Job: hold a quadcopter's circuit board above its propellers. Datum: craft centre, z = 0 at 6.4 mm above the guard's top face.

- Board: 28.5 x 52 x 1 mm, corner radius 1.5, top at z = 8.
- Brace on z = 8, with 90° sockets 3.8 mm across at (±16.25, ±27). Its 2 mm thread-forming screws reach z = 1.6. It ties those four points together.
- Guard: 90° countersinks at (±18.3, 0), 4.8 across, for 2 mm screws from above; dimples at (±7.8, ±13), 3.8 across, 0.6 deep, 45°.
- Button on the board at (0, -4.5), pressed with 30 N. A 6 x 6 x 3 mm foam pad under it works at 2 mm.
- Two 1.8 mm power leads, strapped below at (-1.6, -14) by a 2.5 mm tie.
- 20 N down on any brace screw.
- Light; 20 a year, desktop printer.

The hard case is 20 N on one brace screw, 31.5 mm from the centre. Supported only at the two screwed legs, the X would bend too far, so a strut stands under each arm of the X in the guard's dimples and cuts the lever to about 16 mm. The bars are 4.4 x 2.4 mm, with a rib that makes them 4.8 mm deep. The brace shares the rest of the bending.

I print it in ABS with the posts up, so that the bars lie along the layers. Supports under the bars are the price.

The posts are notched 1 mm deep for the board's corners, with 0.4 mm of play, and small cones on top centre the brace. Under the button a pedestal 5 mm high carries the foam. Stops beside it end 0.4 mm below the board and take the thumb's 30 N. A tongue with a wider head keeps the cable tie from slipping off.

CAD program (CadQuery, mm):

```python
"""Tray. A ribbed X on two screwed legs and four struts, with four notched posts that take the controller's corners."""

import math
import cadquery as cq

CORNERS = [(-1, -1), (1, -1), (1, 1), (-1, 1)]
PILOT_D, CLEAR_D = 1.6, 2.4
LEAD_IN = 0.3
LEG_SEAT_D = 4.8  # countersinks centre and seat the tray's legs
DIMPLE_H = 0.6
LEG_D, LEG_H = 6, 6.4
EAR_X = 18.3
EAR_BAR_W = 4
TRAY_T = 2.4
POST_X, POST_Y = 16.25, 27
POST_H, POST_L = 8, 4  # from the tray's underside; along its bar, between the round ends
BAR_W = 4.4
STRUT_D, STRUT_Y = 3.6, 13  # a strut under each arm of the X stands on the guard
SPINE_W, SPINE_H = 1.8, 4.8  # a rib on each bar, from the tray's underside
PILOT_CONE_D, PILOT_CONE_H = 3.6, 0.4  # cones on the posts centre the brace
NOTCH_PLAY = 0.4
STOP_W, STOP_L, STOP_GAP = 1.2, 4, 0.4  # under a hard press on the button the board lands on two stops beside its pad
EARS = [(-EAR_X, 0), (EAR_X, 0)]
POSTS = [(sx * POST_X, sy * POST_Y) for sx, sy in CORNERS]
STRUTS = [(sx * STRUT_Y * POST_X / POST_Y, sy * STRUT_Y) for sx, sy in CORNERS]
TIE_AT = (-1.6, -14)
TIE_W = 2.5
TONGUE_W, TONGUE_T, TONGUE_HEAD_W, TONGUE_HEAD_L = 3.6, 3.2, 5.2, 1.2
BOARD_W, BOARD_L, BOARD_T, BOARD_R = 28.5, 52, 1, 1.5
SWITCH_AT = (0, -4.5)
FOAM_SQUEEZED = 2
BOARD_PAD = (6, 6)


def cross_bars(width):
    """The X that the tray and the brace share."""
    bars = cq.Sketch()
    for x, y in POSTS[:2]:
        bars = bars.slot(2 * math.hypot(x, y), width, angle=math.degrees(math.atan2(y, x)))
    return bars.clean()


def post_outlines():
    inward = 1 - POST_L / 2 / math.hypot(POST_X, POST_Y)
    posts = cq.Sketch()
    for x, y in POSTS:
        angle = math.degrees(math.atan2(y, x))
        posts = posts.push([(x * inward, y * inward)]).slot(POST_L, BAR_W, angle=angle).reset()
    return posts


pad_room = BOARD_PAD[0] + 2 * LEAD_IN
tongue_end = TIE_AT[1] - TIE_W / 2 - LEAD_IN

tray = (
    cq.Workplane("XY")
    .placeSketch(cross_bars(BAR_W))
    .extrude(TRAY_T)
    .union(cq.Workplane("XY").rect(2 * EAR_X, EAR_BAR_W).extrude(TRAY_T))
    .union(cq.Workplane("XY").pushPoints(EARS).circle(LEG_D / 2).extrude(TRAY_T))
    .union(cq.Workplane("XY").placeSketch(cross_bars(SPINE_W)).extrude(SPINE_H))
    .union(cq.Workplane("XY").placeSketch(post_outlines()).extrude(POST_H))
)

for spots, d, seat_d in ((EARS, LEG_D, LEG_SEAT_D), (STRUTS, STRUT_D, STRUT_D)):
    taper = (d - seat_d) / 2 + DIMPLE_H
    legs = (
        cq.Workplane("XY")
        .pushPoints(spots)
        .circle(d / 2)
        .extrude(-(LEG_H + DIMPLE_H))
        .faces("<Z")
        .edges()
        .chamfer(taper)
    )
    tray = tray.union(legs)

# a pedestal, whose foam pad keeps the board up against the brace
pedestal = (
    cq.Workplane("XY")
    .center(*SWITCH_AT)
    .rect(pad_room + 2 * STOP_W, BOARD_PAD[1])
    .extrude(POST_H - BOARD_T - FOAM_SQUEEZED)
)
stops = (
    cq.Workplane("XY")
    .center(*SWITCH_AT)
    .rarray(pad_room + STOP_W, 1, 2, 1)
    .rect(STOP_W, STOP_L)
    .extrude(POST_H - BOARD_T - STOP_GAP)
)
tray = tray.union(pedestal).union(stops)

tongue = (
    cq.Workplane("XY")
    .center(TIE_AT[0], tongue_end)
    .rect(TONGUE_W, SWITCH_AT[1] - tongue_end, centered=(True, False))
    .extrude(TONGUE_T)
)
tongue_head = (
    cq.Workplane("XY")
    .center(TIE_AT[0], tongue_end - TONGUE_HEAD_L)
    .rect(TONGUE_HEAD_W, TONGUE_HEAD_L, centered=(True, False))
    .extrude(TONGUE_T)
)
tray = tray.union(tongue).union(tongue_head)

pilot_cone = cq.Solid.makeCone(PILOT_CONE_D / 2, PILOT_CONE_D / 2 - PILOT_CONE_H, PILOT_CONE_H)
pilot_cones = (
    cq.Workplane("XY", origin=(0, 0, POST_H))
    .pushPoints(POSTS)
    .eachpoint(lambda loc: pilot_cone.moved(loc), True)
)
board = (
    cq.Workplane("XY", origin=(0, 0, POST_H - BOARD_T))
    .rect(BOARD_W + 2 * NOTCH_PLAY, BOARD_L + 2 * NOTCH_PLAY)
    .extrude(BOARD_T)
    .edges("|Z")
    .fillet(BOARD_R + NOTCH_PLAY)
)
tray = tray.union(pilot_cones).cut(board)

tray = (
    tray.copyWorkplane(cq.Workplane("XY", origin=(0, 0, POST_H + PILOT_CONE_H)))
    .pushPoints(POSTS)
    .cskHole(PILOT_D, PILOT_D + 2 * LEAD_IN, 90, depth=POST_H + PILOT_CONE_H)
    .copyWorkplane(cq.Workplane("XY", origin=(0, 0, TRAY_T)))
    .pushPoints(EARS)
    .cskHole(CLEAR_D, CLEAR_D + 2 * LEAD_IN, 90)
)

result = tray
```
